Datum: pivot centre, x toward the tip, cutting edge toward -y, inner face on z = 0.

- Rear blade of 21 cm household scissors, with the tang that carries its handle.
- Pivot: a 4.05 mm rivet shank, on which it turns.
- The opposite blade lies against the inner face. Shut, its edge runs from (15,6.9) to (93,0.6); the two edges must have crossed right to the tips.
- The moulded handle starts at a line from (-23,0.5) to (-12.5,-10.5) and is 9 mm thick, centred on z = 0. Its finger opening starts at x = -52. Beside the opening runs a bar, from y = -3.5 to 2.8 at x = -55 and from -0.6 to 4.8 at x = -79. The handle must neither pull off nor rock.
- Fingers press with 150 N toward +y at x = -82, and bend that bar.
- Cuts cloth, card and cord; rinsed and put away damp.
- 500,000 a year, at a low price.

The blade must take a lasting edge and not rust, so it is stainless 420, stamped from strip, hardened and ground to 2 mm. The edge mirrors its partner's and overlaps it by 1.3 mm at the tip. A 15 degree bevel thins the blade and a 58 degree facet makes the edge. The blank stands 0.7 mm outside that edge, so grinding removes the die's roll and break. The bevel runs out 12 mm ahead of the pivot, which leaves flat steel round the 4.2 mm hole.

The blade is drawn flat, as it sits when pressed against its partner. Made flat, it would not press the edges together where they cross, and cloth would fold between them. So it is bowed by 1.5 degrees (0.026 rad) toward the partner (-z), spread evenly from x = 12 to x = 90, and the partner is bowed alike toward it. Free, the blade stands 78 x 0.026 / 2, about 1.0 mm, off straight at x = 90. The bow is pressed into the soft blank before hardening; grinding holds the blade flat, and it springs back when let go. The steel round the pivot and in the handle stays flat.

The neck of the tang is 7.3 mm wide. With the force 57 mm away it sees 150 x 57 / (2 x 7.3² / 6), about 480 MPa, which hardened 420 carries easily. Two 3.5 mm holes let the handle's plastic through, to stop it pulling off or rocking. The tang forks round the opening, and its inner point runs on to x = -79 to back the bar. That point is slender for a stamping; I accept it for the support.

The part in CadQuery (millimetres):

```python
"""Finger blade."""

from math import radians, sin, tan
import cadquery as cq

BLADE_T = 2
# Bowed toward the partner (-z) by BOW_FREE degrees, so that the edges press together where they cross
BOW_FROM, BOW_TO, BOW_FREE = 12, 90, 1.5  # drawn pressed straight, as it sits
EDGE_ANGLE, BEVEL_ANGLE = 58, 15
EDGE_LINE = [(15, -6.9), (96, -0.4)]  # the cutting edge
BEVEL_LINE = [(20, -9.4), (96, -1.9)]  # where the broad bevel would reach the inner face
RUNOUT_R = 1
EDGE_SIDE = [(14, -7.15, 2), (15.5, -7.55, 2), (93, -1.35, 1.1)]
FINGER_BLADE = [*EDGE_SIDE, (93, 0.9, 1), (90, 2.5, 10), (83.5, 4.8, 8), (46, 7.2, 1000), (-10, 8.3, 2), (-25, -2, 4)]
FINGER_TANG = [(-79, 3.5, 1.6), (-79, 0.2, 1.6), (-50.5, -3, 7), (-50.7, -18, 1.7), (-39.5, -10.2, 20), (-14, -8.3, 5)]
FINGER_KEYS = [(-33, -5.5), (-43, -6)]
KEY_D = 3.5
PIVOT_HOLE_D = 4.2


def wheel_path(line, angle):
    """What a wheel takes off that is set at angle along the line and swings away at the heel."""
    start, end = (cq.Vector(*point) for point in line)
    along, rise = end - start, BLADE_T + 1
    inward = cq.Vector(0, 0, 1).cross(along.normalized())
    wedge = [(-RUNOUT_R, 0), (0, 0), (rise / tan(radians(angle)), rise), (-RUNOUT_R, rise)]
    plane = cq.Plane(origin=start, xDir=inward, normal=along)
    heel = cq.Workplane(plane).polyline(wedge).close().revolve(180, (-RUNOUT_R, 0), (-RUNOUT_R, 1))
    return cq.Workplane(plane).polyline(wedge).close().extrude(along.Length).union(heel)


def rounded(corners):
    """A flat outline from its corners and their radii."""
    points = [cq.Vector(x, y) for x, y, _ in corners]
    arcs = []
    for i, (_, _, r) in enumerate(corners):
        corner = points[i]
        back = (points[i - 1] - corner).normalized()
        ahead = (points(i + 1) if callable(points) else points[(i + 1) % len(points)]) - corner
        ahead = ahead.normalized()
        half = back.getAngle(ahead) / 2
        reach = r / tan(half)
        middle = corner + (back + ahead).normalized() * (r / sin(half) - r)
        arcs.append((corner + back * reach, middle, corner + ahead * reach))

    last = arcs[-1][2]
    outline = cq.Workplane("XY").moveTo(last.x, last.y)
    for start, middle, end in arcs:
        outline = outline.lineTo(start.x, start.y).threePointArc((middle.x, middle.y), (end.x, end.y))
    return outline.close()


def blade(outline, keys):
    part = (
        rounded(outline)
        .pushPoints([(0, 0)])
        .circle(PIVOT_HOLE_D / 2)
        .pushPoints(keys)
        .circle(KEY_D / 2)
        .extrude(BLADE_T)
    )
    for line, angle in ((BEVEL_LINE, BEVEL_ANGLE), (EDGE_LINE, EDGE_ANGLE)):
        part = part.cut(wheel_path(line, angle))
    return part


result = blade(FINGER_BLADE + FINGER_TANG, FINGER_KEYS)
```
